Design the sliding bolt of a lock on a cabinet's glass door. The datum is the lock's axis and the flat metal face that the bolt slides on; the post is to the right.

- It has a recess 19.6 mm high and 4.3 mm deep, from 13.5 mm left of the axis to the open right side, 15 mm from the axis.
- A crank pin, 4.5 mm thick, swings on a 5 mm radius from 45° left of upright to 45° right.
- The post's face is 16 mm to the right. Its groove is 8 mm deep and reaches from below the sliding face to 5.2 mm above it.
- Unlocked, nothing may stand out past 15 mm. Locked, it must enter the groove by at least 5 mm.
- It should still catch when the door stands about 2 mm ajar, outward.
- It must hold 100 N pulling the door outward.
- 10,000 a year.

The bolt slides on metal at every locking, so it is stainless steel. Its flat outline in two levels can be pressed from powder and sintered without machining.

The plate is 28 × 19 × 2.5 mm. Two runners, 1.5 mm high, lift it to 1.5–4 mm, well inside the groove. They are 20 mm long, so even when locked they end at the edge of the sliding face and never reach the post.

The pin works in an upright slot 4.8 mm wide. It is 6.6 mm long, because the pin rises 1.5 mm in mid-swing. The throw is 7.1 mm, which puts the nose 6.1 mm into the groove.

A 30° bevel takes 1 mm off the nose's outer side. With the 1.2 mm of room in the groove, it draws in a door that is 2.2 mm ajar. Bending over the gap is small: 100 × 2.2 / 19.8 = 11 MPa.

The model, in CadQuery:

```python
"""Lock bolt. Rides on the flat metal face by two runners, so that its nose lines up with the post's groove."""

from math import cos, radians, sin, tan
import cadquery as cq

CORNER_R = 1
SLACK = 0.3
CASE_W = 30
BOLT_H, BOLT_T, RUNNER = 19, 2.5, 1.5
BOLT_L = 28
BOLT_LEAD = 1
RUNNER_W = 1.5
CRANK_R, CRANK_D, KEY_TURN = 5, 4.5, 90
CRANK_ANGLE = 90 + KEY_TURN / 2
CRANK = cq.Vector(CRANK_R * cos(radians(CRANK_ANGLE)), CRANK_R * sin(radians(CRANK_ANGLE)), 0)
THROW = -2 * CRANK.x
RAMP = 30
SLOPE = tan(radians(RAMP))

tail = CASE_W / 2 - BOLT_L
plate = (
    cq.Workplane("XY", origin=(tail, 0, RUNNER))
    .box(BOLT_L, BOLT_H, BOLT_T, centered=(False, True, False))
    .edges("|Z")
    .fillet(CORNER_R)
)
crank_slot = (  # for the crank pin
    cq.Workplane("XY", origin=(CRANK.x, (CRANK.y + CRANK_R) / 2, 0))
    .slot2D(CRANK_R - CRANK.y + SLACK + CRANK_D + SLACK, CRANK_D + SLACK, 90)
    .extrude(RUNNER + 2 * BOLT_T)
)

runner_l = BOLT_L - THROW - CORNER_R
runners = (
    cq.Workplane("XY", origin=(tail + CORNER_R + runner_l / 2, 0, 0))
    .rarray(1, BOLT_H - RUNNER_W, 1, 2)
    .slot2D(runner_l, RUNNER_W)
    .extrude(RUNNER)
)

lead_z = RUNNER + BOLT_T - BOLT_LEAD
ramp = (  # draws in a door that is ajar
    cq.Workplane("XZ")
    .polyline([
        (CASE_W / 2 + 1, lead_z - SLOPE),
        (CASE_W / 2 + 1, lead_z + 2 * BOLT_LEAD),
        (CASE_W / 2 - 2 * BOLT_LEAD / SLOPE, lead_z + 2 * BOLT_LEAD),
    ])
    .close()
    .extrude(BOLT_H, both=True)
)

result = plate.cut(crank_slot).union(runners).cut(ramp)
```
